- Keeps the hollow upright of a telescope's arm square just below its head, and holds the cables that climb through it.
- At the rib's top face the upright is 147.1 x 296.8 mm inside, with welds running up its four corners. Its walls are 5 mm aluminium sheet.
- The azimuth motor, which turns the whole arm about the vertical, twists the upright by up to 68 N m.
- Two split grommets, each for a 22 mm hole, grip the cables. From the centre of the section, one is 12 mm away from the telescope's side and 85 mm to the left; the other is 34 mm toward it and 85 mm to the right, both as seen from the telescope.
- Fitters must pass grommets and a hand down through the rib after the arm is closed.
- Sixty a year.

Twist hardly loads the rib: 68 / (2 × 0.147 × 0.297) is about 780 N per metre of wall. It only has to stop the box from going out of square, so 5 mm 5052 sheet, the same as the walls and weldable to them, is enough.

The plate is laser cut to 147.0 x 296.7 mm, a close fit that also sets the walls apart during welding. Its corners are cut off by 8 mm to clear the corner welds. It is welded to three walls; the fourth closes the box afterwards.

A window of 97 x 124 mm, with 30 mm corners, lets a hand and the lower grommets through. It leaves 25 mm of plate at front and back. The two 22 mm grommet holes lie beside the window, with 12 mm of metal between.

The part in CadQuery (millimetres):

```python
"""Neck rib. z = 0 is its top face; the origin is on the vertical axis that the arm turns about, 262 mm from the section's centre toward the telescope, where x points."""

import math
import cadquery as cq

WALL, ROOT_GAP = 5, 0.05
HALF = 190
TAPER_Z = 487
TAPER = 5
NECK_Z, BACK_X, FRONT_X, BACK_LEAN, FRONT_LEAN = 915, -340, -184, 1.4, 4.8
RIB_Z = (500, 670, 905)
RIB_WINDOW_HALF = 62
ARM_GROMMET_D = 22
FEED_AT, DRIVE_AT = (-274, -85), (-228, 85)  # where the tube's cables and the altitude drive's are gripped in the lower and the neck rib


def back_x(z):
    return BACK_X - (NECK_Z - z) * math.tan(math.radians(BACK_LEAN))


def front_x(z):
    return FRONT_X + (NECK_Z - z) * math.tan(math.radians(FRONT_LEAN))


def half_width(z):
    return HALF - max(z - TAPER_Z, 0) * math.tan(math.radians(TAPER))


def inner_half(z):
    return half_width(z) - WALL / math.cos(math.radians(TAPER)) - ROOT_GAP


z = RIB_Z[2]
window_half = RIB_WINDOW_HALF
grommets = [FEED_AT, DRIVE_AT]

back, front = back_x(z) + WALL + ROOT_GAP, front_x(z) - WALL / math.cos(math.radians(FRONT_LEAN)) - ROOT_GAP
middle = ((back + front) / 2, 0, 0)

window = (
    cq.Workplane("XY", origin=middle)
    .rect(front - back - 50, 2 * window_half)
    .extrude(-WALL)
    .edges("|Z")
    .fillet(30)
)
holes = cq.Workplane("XY").pushPoints(grommets).circle(ARM_GROMMET_D / 2).extrude(-WALL)

result = (
    cq.Workplane("XY", origin=middle)
    .rect(front - back, 2 * inner_half(z))
    .extrude(-WALL)
    .edges("|Z")
    .chamfer(8)  # clear of the corner welds
    .cut(window)
    .cut(holes)
)
```
